A gate valve's lever must rise straight and may tip only at the top, and a plate at each end guides its rollers, in the 13 mm between lever and an aluminium column's 60 x 173 mm face. From the middle of that face's lower edge, a 19 mm drive roller runs at x = -5 mm from height 10 to 77; a 19 mm pivot roller, 9.8 mm wide, runs at x = -5 from 100.2 to 157, where it must stop; and a 16 mm knee roller runs at x = 17 from 19.6 to 76.4 and then moves aside to (19, 77). When shut, the pivot roller pushes towards +x with 3.6 kN and the drive roller towards -x with 2.3 kN; the column has M5 threads at x = ±24, heights 111 and 146, and 8 mm dowels at (14, 163) and (-22, 96), everything reaches 117 °C, and 600 plates a year are needed. Even at its highest, the lever is only 36 mm wide (x = ±18) above height 103, which leaves room for screw heads beside it.

Contact pressure chooses the material. On the pivot roller's line it is 0.418 x √(3,600 x 210,000/(9.8 x 9.5)), about 1,200 MPa. Aluminium would dent, so the plate is rough-milled from 440C and hardened. Hardening can warp so slotted a plate by more than the rollers' 0.08 mm of play, so its faces are ground and its tracks and dowel holes wire-cut to size afterwards. At 12 mm thick it supports the whole width of the 9.8 mm roller.

The tracks are 0.08 mm wider than their rollers. In the two loaded ones all of this play is on the unloaded flank, so the rollers stand exactly at x = -5 when the valve is shut.

The pivot track ends where its roller must stop. The knee track has a 16.4 mm pocket beside its upper end and straight flanks below, so the lever can tip only there.

Steel and aluminium grow apart by about 0.1 mm over the 76 mm between dowels at 100 K. One dowel hole is therefore an upright slot.

Every cut goes right through, so the same plate serves both ends.

The part in build123d (millimetres):

```python
"""Guide plate."""

from collections import namedtuple
from math import radians, sqrt, tan
from build123d import *

DRIVE_W = 60
COLUMN_H = 173
BASE_T = 7.5
Z_BASE = 23.5
Z_COLUMN = Z_BASE + BASE_T
STROKE = 67
TOGGLE_THROW = 2
LINK_L = 24
X_DRIVE, Z_KNEE, PIVOT_H = -5, 108, 80
X_KNEE = X_DRIVE + LINK_L
ROLLER_D = 19
BRANCH_D = 16
GUIDE_T = 12
GUIDE_INSET = 0.5
OVERRUN = 0.5
TRACK_PLAY = 0.08
KNEE_H = Z_KNEE - Z_COLUMN
BEND = (X_KNEE - TOGGLE_THROW, KNEE_H - TOGGLE_THROW * (LINK_L - TOGGLE_THROW / 2) / PIVOT_H)  # the knee with the lever tipped back
CLAMP = sqrt(LINK_L ** 2 - (LINK_L - TOGGLE_THROW) ** 2) + KNEE_H - BEND[1]
LIFT = STROKE - CLAMP
TRACK_L = round(LIFT + OVERRUN, 1)
TRACKS = [  # x, upper centre, length and width for the pivot, drive and knee rollers; the first two have all their play on the unloaded flank
    (X_DRIVE - TRACK_PLAY / 2, KNEE_H + PIVOT_H, TRACK_L, ROLLER_D + TRACK_PLAY),
    (X_DRIVE + TRACK_PLAY / 2, KNEE_H + OVERRUN, KNEE_H + OVERRUN, ROLLER_D + TRACK_PLAY), (*BEND, TRACK_L, BRANCH_D + TRACK_PLAY)]
BRANCH, BRANCH_ROOM = (X_KNEE, KNEE_H), BRANCH_D + 0.4
LEAD_ANGLE = 30
SLIP = 0.02
GUIDE_DOWEL_D = 8
DOWEL_SLOT = 2  # the second dowel stands in a slot, for growth when hot
PITCH = {3: 0.5, 4: 0.7, 5: 0.8, 6: 1, 8: 1.25, 12: 1}
CLEAR = {3: 3.4, 4: 4.5, 5: 5.5, 6: 6.6, 8: 9}
HEAD_SEAT = {4: (8, 4.4), 5: (10, 5.5), 6: (11, 6.5), 8: (15, 8.5)}
SIDES = (-1, 1)
Y = Vector(0, 1, 0)
STANDING = (Align.CENTER, Align.CENTER, Align.MIN)
Holes = namedtuple("Holes", "kind spots way d depth through seat lead_in", defaults=(False, None, 0))


def both(*sizes):
    return [side * size for size in sizes for side in SIDES]


def clearance(spots, way, thread, depth, sunk=True):
    return Holes("drill", spots, way, CLEAR[thread], depth, True, HEAD_SEAT[thread] if sunk else None)


def pilot(holes):
    """Diameter and depth of the drilled hole under a thread or a reamed seat."""
    if holes.kind == "tap":
        return round(holes.d - PITCH[holes.d], 1), holes.depth + 1.6 * PITCH[holes.d]
    return (round(holes.d) - 0.2, holes.depth + 0.6) if holes.kind == "ream" else (holes.d, holes.depth)


GUIDE_SCREWS, GUIDE_DOWELS = [(x, z) for x in both(24) for z in (111, 146)], [(14, 163), (-22, 96)]  # a dowel behind each loaded flank
GUIDE_HOLES = [clearance([(x, 0, z) for x, z in GUIDE_SCREWS], Y, 5, GUIDE_T, sunk=False)]


def flared(d, lead_in):
    return d / 2 + lead_in * tan(radians(LEAD_ANGLE))


def sink(table):
    """Cuts a table of holes into the part being built."""
    for holes in table:
        with Locations(*[Plane(spot, z_dir=holes.way) for spot in holes.spots]):
            for d, depth in sorted({(holes.d, holes.depth), None if holes.through else pilot(holes), holes.seat} - {None}):
                Cylinder(d / 2, depth, align=STANDING, mode=Mode.SUBTRACT)
            if holes.lead_in:
                Cone(flared(holes.d, holes.lead_in), holes.d / 2, holes.lead_in, align=STANDING, mode=Mode.SUBTRACT)


def span(us, vs, mode=Mode.ADD):
    """Adds the rectangle between two pairs of coordinates to the sketch being built."""
    with Locations((sum(us) / 2, sum(vs) / 2)):
        Rectangle(abs(us[1] - us[0]), abs(vs[1] - vs[0]), mode=mode)


with BuildPart() as part:
    with BuildSketch(Plane.XZ):
        span(both(DRIVE_W / 2 - GUIDE_INSET), (GUIDE_INSET, COLUMN_H - GUIDE_INSET))
        for x, top, length, width in TRACKS:
            with Locations((x, top - length / 2)):
                SlotCenterToCenter(length, width, rotation=90, mode=Mode.SUBTRACT)
        with Locations(BRANCH):
            Circle(BRANCH_ROOM / 2, mode=Mode.SUBTRACT)
        with Locations(GUIDE_DOWELS[0]):
            Circle((GUIDE_DOWEL_D + SLIP) / 2, mode=Mode.SUBTRACT)
        with Locations(GUIDE_DOWELS[1]):
            SlotCenterToCenter(DOWEL_SLOT, GUIDE_DOWEL_D + SLIP, rotation=90, mode=Mode.SUBTRACT)
    extrude(amount=-GUIDE_T)
    sink(GUIDE_HOLES)

result = part.part
```
